A hand press for cutting potatoes has two end frames joined by three rods. This is the rear one, which also carries the lever's pivot. Datum: the cutting axis, and the frame's front plane.

- Rods: 9 mm, at 58.5 mm left, right and below the axis. Each ends 8 mm behind the front plane in a 118° conical shoulder, then M6 to 19 mm for a nut.
- Pivot: 58.5 mm below the axis, 50.5 mm behind the plane. Lever hub 16.2 mm wide; bolt shoulder 8 × 30 mm, with a 1.6 mm washer on it under the head.
- Lever and links sweep up through the middle: keep 40 mm of width free from 34 mm below the axis upward. At the sill, the lever dips about 1.5 mm lower for each millimetre that the carriage squeezes its rubber buffers at the front.
- Trough in front: 82 mm wide, underside 41.5 mm below the axis; flanges 96 mm wide, tops 13 mm below it.
- Feet: M6 × 10 studs, 44 mm each side; soles 66 mm below the axis.
- Loads: pivot 1,460 N rearward with 300 N down; 1,130 N from the carriage on the guide-rod faces; 175 N pull per foot.
- Wet, salty kitchen. 30,000 a year.

The lever sweeps upward through the frame, so it can't have a top bar: it is a U, 82 mm wide inside, with its sill 36 mm below the axis. I die cast it in A380, parted along the rods' direction, so that the fork and the trough's lugs stand along the pull.

The body is 13 mm thick and cored from behind to a 5 mm floor, with ribs in the sill. Sockets of 9.1 mm with conical floors seat the rods' shoulders, and 6.2 mm holes let their threads through.

Two fork cheeks carry the pivot. Each starts 6.6 mm thick and drafts to about 5.3 mm at the pin. Beside the 8.2 mm hole, the two have about 48 mm² left, so 1,490 N gives 31 MPa. The pivot hole runs through both cheeks in one line. At the pin the fork is 27.7 mm wide, so the bolt's shoulder, and not the cheeks, takes the nut's force.

Short lugs hold the trough's flanges from above and below, and two pads carry its floor.

CAD program (FreeCAD, mm):

```python
"""Rear frame."""

import FreeCAD as App
import Part
from FreeCAD import Vector
from math import cos, hypot, radians, sqrt, tan

AXIS_H, FOOT_H, FOOT_Y = 76, 10, 44  # cutting axis and soles of the legs over the counter
SOLE = FOOT_H - AXIS_H
ROD_CIRCLE = 58.5
RODS = [(-ROD_CIRCLE, 0), (ROD_CIRCLE, 0), (0, -ROD_CIRCLE)]  # two guides and the tie
SOCKET_D, SOCKET, DRILL_POINT = 9.1, 8, 31  # the rods are drawn tight on the floors of sockets
M6 = (6, 1)
BOLT_HOLE = 6.2
STUD_TAP = 11.5
STUD_MOUTH = 7
DRAFT = 1.5
CORE_DRAFT = 3
LONG_DRAFT = 1
ROOT_R = 0.6
BLEND = 3
REAR_W, REAR_T, REAR_TOP, REAR_BOTTOM, REAR_LEG_W = 102, 13, 16, -55, 13
REAR_BOSS_D, REAR_BOSS_Y, KEEL_W = 17, 56.5, 36
FORK_REACH, FORK_Y, FORK_T, FORK_H, FORK_R = 37.5, 11.2, 6.6, 14, 6
KEEL_CORE = (11, REAR_T / 2, 7, 6, -54.5)  # a pocket from below under each cheek of the fork: x, z, width, length, top
REAR_SILL, REAR_GAP_R, REAR_WALL, REAR_FLOOR, POCKET_TOP, POCKET_R, SILL_RIBS = -36, 20, 3.6, 5, 12.5, 14, (11, 28)
POCKET_CORNER = 1.3
NOTCH_W, NOTCH = 15, 4.5  # the sill clears the lever while the buffers are squeezed
TROUGH_W = 82
TROUGH_TOP = -13
TROUGH_BOTTOM = -41.5
SHEET = 0.8
TROUGH_PLAY = 0.3
LUG_L, LUG_W, LUG_H, LUG_R, LUG_Y, PROP_H, PROP_Y, PAD_Y = 5, 4, 3.5, 0.6, 45, 9, 43.3, 22
PIN_HOLE = 8.2

GAP_X, GAP_Y = TROUGH_W / 2 - REAR_GAP_R, REAR_SILL + REAR_GAP_R  # centre of the gap's lower corner
RIB = (REAR_WALL + 1) / 2
POCKET_BOTTOM = REAR_BOTTOM + REAR_WALL + 1

ARC = "arc"  # marks a point reached by an arc tangent to the edge before it


def slope(angle):
    return tan(radians(angle))


def pair(x, y=0):
    return [(-x, y), (x, y)]


def outline(z, start, *path):
    """A wire at height z through the points, by lines and tangent arcs."""
    edges = []
    here = Vector(start[0], start[1], z)
    for x, y, *arc in path:
        there = Vector(x, y, z)
        if arc:
            tangent = edges[-1].tangentAt(edges[-1].LastParameter)
            chord = there - here
            bisector = tangent + chord * (1 / chord.Length)
            middle = here + bisector * (chord.Length / bisector.dot(bisector))
            edges.append(Part.Arc(here, middle, there).toShape())
        else:
            edges.append(Part.LineSegment(here, there).toShape())
        here = there
    return Part.Wire(edges)


def drafted(section, z0, z1, angle=DRAFT):
    """The section drawn along Z from z0 to z1, narrowing by its draft."""
    inset = abs(z1 - z0) * slope(angle)
    return Part.makeLoft([section(z0, 0), section(z1, inset)], True, True)


def cored(section, z0, z1):
    """A core from z0 to its rounded floor at z1."""
    core = drafted(section, z0, z1, CORE_DRAFT)
    floor = [e for e in core.Edges if all(abs(v.Z - z1) < 0.01 for v in e.Vertexes)]
    return core.makeFillet(ROOT_R, floor)


def rectangle(x, y, width, length):
    """Section of a rectangle about the point."""

    def section(z, inset):
        w, h = width / 2 - inset, length / 2 - inset
        return outline(z, (x - w, y - h), (x + w, y - h), (x + w, y + h), (x - w, y + h), (x - w, y - h))

    return section


def rounded(x, y, width, length, radius):
    """Section of a rounded rectangle about the point."""

    def section(z, inset):
        r = radius - inset
        left, right = x - width / 2 + inset, x + width / 2 - inset
        bottom, top = y - length / 2 + inset, y + length / 2 - inset
        return outline(
            z,
            (left + r, bottom),
            (right - r, bottom),
            (right, bottom + r, ARC),
            (right, top - r),
            (right - r, top, ARC),
            (left + r, top),
            (left, top - r, ARC),
            (left, bottom + r),
            (left + r, bottom, ARC),
        )

    return section


def turned(*profile):
    """A round body about the z axis from its (r, z) corners."""
    points = [Vector(r, 0, z) for r, z in profile]
    face = Part.Face(Part.makePolygon(points + points[:1]))
    return face.revolve(Vector(0, 0, 0), Vector(0, 0, 1), 360)


def seat_depth(r):
    """How deep a socket's conical floor lies at radius r."""
    return SOCKET + (SOCKET_D / 2 - r) * slope(DRILL_POINT)


def socket():
    """A rod's socket, drilled up from z = 0."""
    r = SOCKET_D / 2
    return turned((0, -1), (r, -1), (r, SOCKET), (0, seat_depth(0)))


def stud_hole(x):
    """The countersunk thread for a foot, drilled two pitches deeper than its thread."""
    r, core, drilled = M6[0] / 2, (M6[0] - M6[1]) / 2, STUD_TAP + 2 * M6[1]
    mouth = STUD_MOUTH / 2
    hole = turned(
        (0, -1), (mouth + 1, -1), (r, mouth - r), (r, STUD_TAP), (core, STUD_TAP),
        (core, drilled), (0, drilled + core * slope(DRILL_POINT)),
    )
    hole.Placement = App.Placement(Vector(x, SOLE, REAR_T / 2), App.Rotation(Vector(1, 0, 0), -90))
    return hole


def frame_side(z, inset):
    """Outline of the frame's right half."""
    side, leg = REAR_W / 2, REAR_W / 2 - REAR_LEG_W
    keel, gap, boss = KEEL_W / 2, TROUGH_W / 2, REAR_BOSS_D / 2
    keel_r, top_r = 2, 1.2
    return outline(
        z,
        (0, SOLE + inset),
        (keel - inset, SOLE + inset),
        (keel - inset, REAR_BOTTOM - keel_r),
        (keel + keel_r, REAR_BOTTOM + inset, ARC),
        (leg + inset, REAR_BOTTOM + inset),
        (leg + inset, SOLE + inset),
        (side - inset, SOLE + inset),
        # the boss of a guide
        (side - inset, -boss - BLEND),
        (side + BLEND, -boss + inset, ARC),
        (REAR_BOSS_Y, -boss + inset),
        (REAR_BOSS_Y, boss - inset, ARC),
        (side + BLEND, boss - inset),
        (side - inset, boss + BLEND, ARC),
        # the top of the arm and the gap for the trough
        (side - inset, REAR_TOP - top_r),
        (side - top_r, REAR_TOP - inset, ARC),
        (gap + top_r, REAR_TOP - inset),
        (gap + inset, REAR_TOP - top_r, ARC),
        (gap + inset, GAP_Y),
        (GAP_X, REAR_SILL - inset, ARC),
        (0, REAR_SILL - inset),
        (0, SOLE + inset),
    )


def under_gap(x, r):
    """Height of the centre of a pocket's corner under the gap's round, and where the corner meets that round."""
    reach = REAR_GAP_R + REAR_WALL + POCKET_CORNER
    y = GAP_Y - sqrt(reach**2 - (x - GAP_X) ** 2)
    k = (reach - r) / hypot(x - GAP_X, y - GAP_Y)
    return y, (GAP_X + (x - GAP_X) * k, GAP_Y + (y - GAP_Y) * k)


def sill_pocket(z, inset):
    """The pocket between two ribs of the sill."""
    r = POCKET_CORNER - inset
    x0, x1 = SILL_RIBS[0] + RIB + POCKET_CORNER, SILL_RIBS[1] - RIB - POCKET_CORNER
    bottom, top = POCKET_BOTTOM + POCKET_CORNER, REAR_SILL - REAR_WALL - POCKET_CORNER
    y, meeting = under_gap(x1, r)
    return outline(
        z,
        (x0 - r, top),
        (x0 - r, bottom),
        (x0, bottom - r, ARC),
        (x1, bottom - r),
        (x1 + r, bottom, ARC),
        (x1 + r, y),
        (*meeting, ARC),
        (GAP_X, top + r, ARC),
        (x0, top + r),
        (x0 - r, top, ARC),
    )


def arm_pocket(z, inset):
    """The pocket from the outer rib round the corner and up the arm."""
    r = POCKET_CORNER - inset
    x0 = SILL_RIBS[1] + RIB + POCKET_CORNER
    inner = TROUGH_W / 2 + REAR_WALL + POCKET_CORNER
    outer = REAR_W / 2 - REAR_WALL - POCKET_CORNER
    bottom, top = POCKET_BOTTOM + POCKET_CORNER, POCKET_TOP - POCKET_CORNER
    y, meeting = under_gap(x0, r)
    return outline(
        z,
        (x0 - r, y),
        (x0 - r, bottom),
        (x0, bottom - r, ARC),
        (REAR_W / 2 - REAR_WALL - POCKET_R, bottom - r),
        (outer + r, POCKET_BOTTOM + POCKET_R, ARC),
        (outer + r, top),
        (outer, top + r, ARC),
        (inner, top + r),
        (inner - r, top, ARC),
        (inner - r, GAP_Y),
        (*meeting, ARC),
        (x0 - r, y, ARC),
    )


def middle_pocket():
    """The low pocket under the notch."""
    top = REAR_SILL - NOTCH - REAR_WALL
    section = rounded(
        0, (top + POCKET_BOTTOM) / 2, 2 * (SILL_RIBS[0] - RIB), top - POCKET_BOTTOM, POCKET_CORNER
    )
    return cored(section, REAR_T, REAR_FLOOR)


def cored_from_below(x, z, width, length, top):
    """Two pockets in a frame, one each side of its tie rod."""
    return [
        cored(rounded(px, py, width, length, 1.5), SOLE - 3, top).rotated(Vector(0, 0, 0), Vector(1, 0, 0), -90)
        for px, py in pair(x, -z)
    ]


def trough_lugs():
    """Over and under each flange of the trough, and two pads under its floor."""
    over = TROUGH_TOP + TROUGH_PLAY + LUG_H / 2
    under = TROUGH_TOP - SHEET - TROUGH_PLAY - PROP_H / 2
    floor = TROUGH_BOTTOM - LUG_H / 2
    return [
        drafted(rounded(px, py, LUG_W, height, LUG_R), 0, -LUG_L)
        for x, y, height in ((LUG_Y, over, LUG_H), (PROP_Y, under, PROP_H), (PAD_Y, floor, LUG_H))
        for px, py in pair(x, y)
    ]


def fork_cheek(x, y):
    """One cheek of the fork, its free end rounded."""
    end = REAR_T + FORK_REACH + FORK_H / 2
    cheek = drafted(rectangle(x, y, FORK_T, FORK_H), REAR_T, end, LONG_DRAFT)
    corners = [
        e for e in cheek.Edges
        if abs(e.CenterOfMass.z - end) < 0.01 and abs(e.CenterOfMass.y - y) > 1
    ]
    return cheek.makeFillet(FORK_R, corners)


def rear_casting():
    """Its front face lies on z = 0."""
    half = drafted(frame_side, 0, REAR_T)
    frame = half.fuse(half.mirror(Vector(0, 0, 0), Vector(1, 0, 0))).removeSplitter()

    # cored from behind
    for pocket in (sill_pocket, arm_pocket):
        core = cored(pocket, REAR_T, REAR_FLOOR)
        frame = frame.cut(core).cut(core.mirror(Vector(0, 0, 0), Vector(1, 0, 0)))
    frame = frame.cut(middle_pocket())
    for core in cored_from_below(*KEEL_CORE):
        frame = frame.cut(core)

    notch = drafted(rectangle(0, 0, NOTCH_W, NOTCH_W), 0, -NOTCH * cos(radians(45)), 20)
    notch.Placement = App.Placement(Vector(0, REAR_SILL, REAR_T), App.Rotation(Vector(1, 0, 0), -45))
    frame = frame.cut(notch)

    for x, y in pair(FORK_Y, -ROD_CIRCLE):
        frame = frame.fuse(fork_cheek(x, y))
    roots = [
        e for e in frame.Edges
        if abs(e.Length - FORK_H) < 0.01
        and abs(e.CenterOfMass.z - REAR_T) < 0.01
        and abs(e.CenterOfMass.y + ROD_CIRCLE) < 0.01
    ]
    frame = frame.makeFillet(ROOT_R, roots)

    for lug in trough_lugs():
        frame = frame.fuse(lug)
    return frame


frame = rear_casting()
for x, y in RODS:
    frame = frame.cut(Part.makeCylinder(BOLT_HOLE / 2, REAR_T, Vector(x, y, 0)))
for x, y in RODS:
    frame = frame.cut(socket().translated(Vector(x, y, 0)))
for x in (-FOOT_Y, FOOT_Y):
    frame = frame.cut(stud_hole(x))

# the pivot bolt's shoulder runs through both cheeks
pin = Part.makeCylinder(
    PIN_HOLE / 2, KEEL_W, Vector(-KEEL_W / 2, -ROD_CIRCLE, REAR_T + FORK_REACH), Vector(1, 0, 0)
)
result = frame.cut(pin)
Part.show(result)
```
